Drive wheel for a crawler's rubber track; 400 a year. Distances run outward from the body wall's outer face.

- Motor shaft: 8 mm, with a flat 3 mm from its axis, reaching 16 mm out. It gives 2 N m, 5 N m at peak, both ways.
- Belt: 8M profile, 8 mm pitch, 20 mm wide, centred at 12.5 mm. The wheel needs 20 teeth. The belt's tooth roots have 0.8 mm fillets.
- Outer support: a fixed 8 mm journal with a ball bearing 8 × 16 × 5 mm, which lies from 18.3 to 23.3 mm.
- A side plate stands at 25.5 mm.

The belt's other wheels have flanges on both sides. Duct dust gets everywhere.

The wheel is turned from 6061-T6 bar, then the grooves are milled and the bore is broached to a D. It starts 0.5 mm off the wall and is 24 mm wide.

Twenty grooves, 3.5 mm deep, are cut in a 49.5 mm diameter. Their tips are rounded to 0.85 mm to clear the belt's 0.8 mm fillets. The only flange, 53 mm across, is at the outer end, so the cutter can run in from the open inner end.

Less its chamfers, the D carries the torque over about 14.5 mm of shaft; the set screw's hole through the flat costs as much as another 1 mm. At 5 N m the flat's edge sees 3 × 5000 / (13.5 × 2.65²) = 158 MPa, a little over half of the alloy's yield. An M4 set screw, entered through a groove, only holds the wheel in place along the shaft.

The outer end has a 15.99 mm seat, a light press for the bearing, so the shaft doesn't carry the belt's pull alone.

The model, in CadQuery:

```python
"""Sprocket. z = 0 is its inner end, 0.5 mm off the body wall's outer face, and z runs outward."""

import math
import cadquery as cq

SIDES = (1, -1)
lead_in = 0.3
bearing_grip = 0.01
sprocket_teeth = 20
sprocket_d, sprocket_flange_d = 49.5, 53
sprocket_groove_r, sprocket_groove_deep, sprocket_flank, sprocket_tip_r = 2.7, 3.5, 11, 0.85  # the 8M groove: round floor, flanks that open by so many degrees, rounded tips
sprocket_dish_d = 40
sprocket_screw_at = 7
wheel_w = 24
flange_t = 1
wheel_bearing = (8, 16, 5)  # 688-2RS
wheel_bore = 14
motor_shaft_d = 8
motor_flat = 3


def polar(r, angle, about=(0, 0)):
    return (about[0] + r * math.cos(math.radians(angle)), about[1] + r * math.sin(math.radians(angle)))


socket_bore, socket_flat, socket_pilot = motor_shaft_d + 0.04, motor_flat + 0.02, 5.9  # the D of a worm motor's shaft, broached from a pilot hole
socket_mouth = (socket_bore - socket_pilot) / 2 + lead_in


def shaft_socket(depth):
    r = socket_bore / 2
    half_flat = math.sqrt(r**2 - socket_flat**2)
    return (
        cq.Workplane("XY")
        .moveTo(socket_flat, -half_flat)
        .threePointArc((-r, 0), (socket_flat, half_flat))
        .close()
        .extrude(depth)
    )


sprocket_face = wheel_w - flange_t
sprocket_seat = sprocket_face - 0.2 - wheel_bearing[2]
sprocket_hub = sprocket_seat - 0.7
pilot_r, tooth_r, flange_r, dish_r = socket_pilot / 2, sprocket_d / 2, sprocket_flange_d / 2, sprocket_dish_d / 2
seat_r = (wheel_bearing[1] - bearing_grip) / 2
sprocket_profile = [
    (pilot_r, socket_mouth), (pilot_r + socket_mouth, 0),
    (tooth_r - 0.5, 0), (tooth_r, 0.5),
    (tooth_r, sprocket_face), (flange_r, sprocket_face),
    (flange_r, wheel_w - 0.3), (flange_r - 0.3, wheel_w),
    (dish_r + 0.5, wheel_w), (dish_r, wheel_w - 0.5),
    (dish_r, sprocket_face),
    (seat_r + lead_in, sprocket_face), (seat_r, sprocket_face - lead_in),
    (seat_r, sprocket_seat), (wheel_bore / 2, sprocket_seat),
    (wheel_bore / 2, sprocket_hub), (pilot_r, sprocket_hub),
]
sprocket_root_r = sprocket_d / 2 - sprocket_groove_deep


def sprocket_toothing():
    """The first groove lies on +x."""
    feet = [polar(sprocket_groove_r, s * (90 + sprocket_flank)) for s in SIDES]
    mouths = [polar(sprocket_groove_r, s * sprocket_flank, foot) for s, foot in zip(SIDES, feet)]
    groove = (
        cq.Workplane("XY")
        .moveTo(*feet[0])
        .threePointArc((-sprocket_groove_r, 0), feet[1])
        .lineTo(*mouths[1])
        .lineTo(*mouths[0])
        .close()
        .extrude(sprocket_face)
        .val()
    )
    return (
        cq.Workplane("XY")
        .circle(tooth_r)
        .extrude(sprocket_face)
        .polarArray(sprocket_root_r + sprocket_groove_r, 0, 360, sprocket_teeth)
        .cutEach(lambda loc: groove.moved(loc))
        .edges("|Z")
        .filter(lambda e: math.hypot(e.Center().x, e.Center().y) > tooth_r - 0.01)
        .fillet(sprocket_tip_r)
    )


around_teeth = cq.Workplane("XY").circle(sprocket_flange_d).extrude(sprocket_face).cut(sprocket_toothing())
screw_hole = (
    cq.Workplane("YZ", origin=(sprocket_root_r + 1, 0, sprocket_screw_at))
    .circle(4 / 2)
    .extrude(-sprocket_root_r)
)

result = (
    cq.Workplane("XZ")
    .polyline(sprocket_profile)
    .close()
    .revolve(360, (0, 0, 0), (0, 1, 0))
    .cut(around_teeth)
    .cut(shaft_socket(sprocket_hub))
    .cut(screw_hole)
)
```
